A driver that can't turn has to pull and push a rod inside a spinning 9.95 mm shaft. Between them stands a ball bearing, 15 x 24 x 5, whose outer ring sits in the driver; its inner ring needs a carrier that slides 13 mm along the shaft and turns with it. A 3 mm cross pin, 14 long, comes out of the rod through slots in the shaft, and the middle of the bearing is to lie over it. Peak pull is 360 N rearward, and less forward. From the pin's centre there is 5.4 mm of free length ahead and 6 mm behind at the ends of travel. Anything that turns beside the bearing must stay within 17.9 mm across. Greased; 300 a year.

It slides on steel with 0.05 mm of play, so phosphor bronze is the natural choice, turned from bar with seat, groove and bore in one chucking. The wall is 2.5 mm between the 10 mm bore and the 15 mm bearing seat.

The pin's hole, reamed to 3.03 through both walls, lies at the middle of the seat. The 14 mm pin is shorter than the seat's diameter, so once the bearing is on, the pin can't come out and needs no other fixing.

A collar 17.6 across and 1.2 thick takes the forward push. The larger rearward pull lands on a snap ring in a groove 14.3 across: 360 N on a ledge 0.35 deep, about 16 mm², is 22 MPa. The sleeve ends 4.8 mm behind the pin, 1.2 short of the limit.

The model, in FreeCAD:

```python
"""Sleeve. The collar's front face lies on z = 0 and z points forward; the pin's centre is at z = -3.7."""

import math
import FreeCAD as App
import Part
from FreeCAD import Vector

LEAD = 0.3  # lead-in chamfer of small seats and ends
PIN_SLIP = 3.03
SLIDE_BEARING = (15, 24, 5, 17.9)  # 6802
SHAFT_GROOVE_D = 14.3
SHAFT_GROOVE_W = 1.1
DRIVER_T = 8.5
DRIVER_LIP_T = 1.2
SLEEVE_BORE, SLEEVE_COLLAR_D = 10, 17.6
SLEEVE_PIN_Z = -DRIVER_LIP_T - SLIDE_BEARING[2] / 2
SLIDE_CLIP_Z = -DRIVER_LIP_T - SLIDE_BEARING[2]


def steps(*lengths):
    """The outline of a turned piece from (diameter, from, to, chamfer at from, chamfer at to), as (radius, z)."""
    points = []
    for d, start, end, first, last in lengths:
        way = math.copysign(1, end - start)
        points += [(d / 2 - first, start), (d / 2, start + way * abs(first))] if first else [(d / 2, start)]
        points += [(d / 2, end - way * abs(last)), (d / 2 - last, end)] if last else [(d / 2, end)]
    return points


def half_section(outside, inside):
    """The face that is revolved: an outline and its bore, both running the same way."""
    points = [Vector(r, 0, z) for r, z in inside + outside[::-1]]
    return Part.Face(Part.makePolygon(points + points[:1]))


SLEEVE_OUT = steps((SLIDE_BEARING[0], -DRIVER_T, -DRIVER_LIP_T, LEAD, 0), (SLEEVE_COLLAR_D, -DRIVER_LIP_T, 0, 0, 0))
SLEEVE_IN = steps((SLEEVE_BORE, -DRIVER_T, 0, -LEAD, -LEAD))

sleeve = half_section(SLEEVE_OUT, SLEEVE_IN).revolve(Vector(0, 0, 0), Vector(0, 0, 1), 360)

groove_base = Vector(0, 0, SLIDE_CLIP_Z - SHAFT_GROOVE_W)
groove = Part.makeCylinder(SLEEVE_COLLAR_D, SHAFT_GROOVE_W, groove_base)
groove = groove.cut(Part.makeCylinder(SHAFT_GROOVE_D / 2, SHAFT_GROOVE_W, groove_base))
sleeve = sleeve.cut(groove)

pin_hole = Part.makeCylinder(PIN_SLIP / 2, SLEEVE_COLLAR_D, Vector(0, SLEEVE_COLLAR_D / 2, SLEEVE_PIN_Z), Vector(0, -1, 0))
sleeve = sleeve.cut(pin_hole)

result = sleeve
Part.show(result)
```
